Inside the motor's encoder, something has to hold a lamp on one side of a glass disc and a sensor board on the other, both true to the shaft. That is this part.

Datum: the rear bracket's face. The bracket has a 13 mm hole true to the shaft, with the rear bearing 2 mm down it, and M2 threads on a 29 mm circle at 0° and 180°. An 8 mm shaft turns in the hole. From 2 mm up its hub is 12 mm across. The disc, 23.5 mm across, lies from 8.6 to 9.6 mm.

The board is 34 mm round and 1 mm thick, with its underside at 11 mm. It has 2.2 mm holes over the M2 threads and 1.2 mm holes on a 31 mm circle at 120° and 300°. M2 x 16 screws hold board and base together.

The lamp is 3.6 mm in diameter and 4 long, 10 mm below the axis, shining at the disc. Its two leads, 2 mm apart, rise 14.5 mm below the axis. A gasket of 35 mm bore lies round it all. 3,000 a year.

Everything here depends on position, not strength, so one moulding in PBT-GF30 sets all the places at once. The glass fibre keeps the posts stiff and their height steady.

A 34 mm plate, 1.5 mm thick, fits inside the gasket and stays 0.5 mm below the hub. Its spigot is 12.8 mm, loose in the bracket's hole, with six small ribs that measure 13.08 mm over their tips. They crush on entry and centre the base without a tight moulding tolerance. A 10 mm bore clears the shaft.

Two hollow posts take the M2 screws and carry the board at 11 mm. They pass the disc's edge by about 0.4 mm. Four thinner rests support the board further out, and two of them end in pins for its 1.2 mm holes, so the sensor lands over its tracks.

The lamp stands in a 3.8 mm well, open on one side for its leads.

The part in build123d (millimetres):

```python
"""Encoder base. Carries the lamp in front of the code disc, and the board behind it."""

import math
from build123d import *

LEAD_IN = 0.3
MOULD_PLAY = 0.2  # play of a moulded seat, across
REAR_HOLE = 13
INNER_CIRCLE = 29
SENSOR_BASE_D, SENSOR_BASE_T, SENSOR_BASE_BORE, SENSOR_SPIGOT_L = 34, 1.5, 10, 1.5
CRUSH_RIB_D, CRUSH_RIBS, CRUSH = 1, 6, 0.08  # centre the base in the bore that is turned with the rear bearing's seat
BOARD_T = 1.0
BOARD_AT = 11
BOARD_POST_D = 4.6
BOARD_HOLE = 2.2
BOARD_SCREW_ANGLES, BOARD_REST_CIRCLE, BOARD_REST_ANGLES = (0, 180), 31, (60, 120, 240, 300)
BOARD_PIN_D, BOARD_PIN_ANGLES = 1.2, BOARD_REST_ANGLES[1::2]  # place the sensor over its tracks
LAMP_Y = -10
LAMP_D = 3.6
LAMP_L = 4
LAMP_LEAD_SPAN = 2
LAMP_WALL = 1.1
STANDING, HANGING = (Align.CENTER, Align.CENTER, Align.MIN), (Align.CENTER, Align.CENTER, Align.MAX)


def polar(radius, angle):
    return radius * math.cos(math.radians(angle)), radius * math.sin(math.radians(angle))


def spots(circle, angles):
    return [polar(circle / 2, angle) for angle in angles]


def on_circle(circle, angles, z, facing=1):
    """Places on a bolt circle, on a face that looks to the rear (1) or to the front (-1)."""
    return [Pos(x, y, z) * Rot(90 - 90 * facing, 0, 0) for x, y in spots(circle, angles)]


def chamfered(corners):
    """(diameter, z) points of a turned outline; a third number chamfers that corner."""
    points = []
    for k, (d, z, *size) in enumerate(corners):
        if not size:
            points.append((d, z))
            continue
        for other in (corners[k - 1], corners[(k + 1) % len(corners)]):
            share = size[0] / math.hypot((other[0] - d) / 2, other[1] - z)
            points.append((d + (other[0] - d) * share, z + (other[1] - z) * share))
    return points


def half_section(corners):
    """The sketch that is revolved about z."""
    with BuildSketch(Plane.XZ) as sketch:
        with BuildLine():
            Polyline([(d / 2, z) for d, z in chamfered(corners)], close=True)
        make_face()
    return sketch.sketch


def board_screw_holes():
    pin = Cone(BOARD_HOLE / 2 + 0.1, BOARD_HOLE / 2, BOARD_AT, align=STANDING, mode=Mode.PRIVATE)
    return [Pos(x, y) * pin for x, y in spots(INNER_CIRCLE, BOARD_SCREW_ANGLES)]


holes = board_screw_holes()
with BuildPart() as base:
    revolve(half_section([(SENSOR_BASE_BORE, -SENSOR_SPIGOT_L), (REAR_HOLE - MOULD_PLAY, -SENSOR_SPIGOT_L, LEAD_IN), (REAR_HOLE - MOULD_PLAY, 0), (SENSOR_BASE_D, 0),
                          (SENSOR_BASE_D - 0.1, SENSOR_BASE_T), (SENSOR_BASE_BORE + 0.1, SENSOR_BASE_T)]), Axis.Z)
    with Locations(*on_circle(INNER_CIRCLE, BOARD_SCREW_ANGLES, SENSOR_BASE_T)):
        Cone(BOARD_POST_D / 2 + 0.1, BOARD_POST_D / 2, BOARD_AT - SENSOR_BASE_T, align=STANDING)
    add(holes, mode=Mode.SUBTRACT)
    with PolarLocations((REAR_HOLE + CRUSH - CRUSH_RIB_D) / 2, CRUSH_RIBS):
        Cylinder(CRUSH_RIB_D / 2, SENSOR_SPIGOT_L - LEAD_IN, align=HANGING)
    with Locations(*on_circle(BOARD_REST_CIRCLE, BOARD_REST_ANGLES, SENSOR_BASE_T)):
        Cone(1.3, 1.1, BOARD_AT - SENSOR_BASE_T, align=STANDING)
    with Locations(*on_circle(BOARD_REST_CIRCLE, BOARD_PIN_ANGLES, BOARD_AT)):
        Cone(BOARD_PIN_D / 2, BOARD_PIN_D / 2 - 0.1, BOARD_T + LEAD_IN, align=STANDING)
    with Locations((0, LAMP_Y, SENSOR_BASE_T)):
        Cone(LAMP_D / 2 + LAMP_WALL + 0.05, LAMP_D / 2 + LAMP_WALL, 2.5, align=STANDING)
        Cylinder((LAMP_D + MOULD_PLAY) / 2, LAMP_L, align=STANDING, mode=Mode.SUBTRACT)
        Box(LAMP_LEAD_SPAN + 0.8, LAMP_D, LAMP_L, align=(Align.CENTER, Align.MAX, Align.MIN), mode=Mode.SUBTRACT)

result = base.part
```
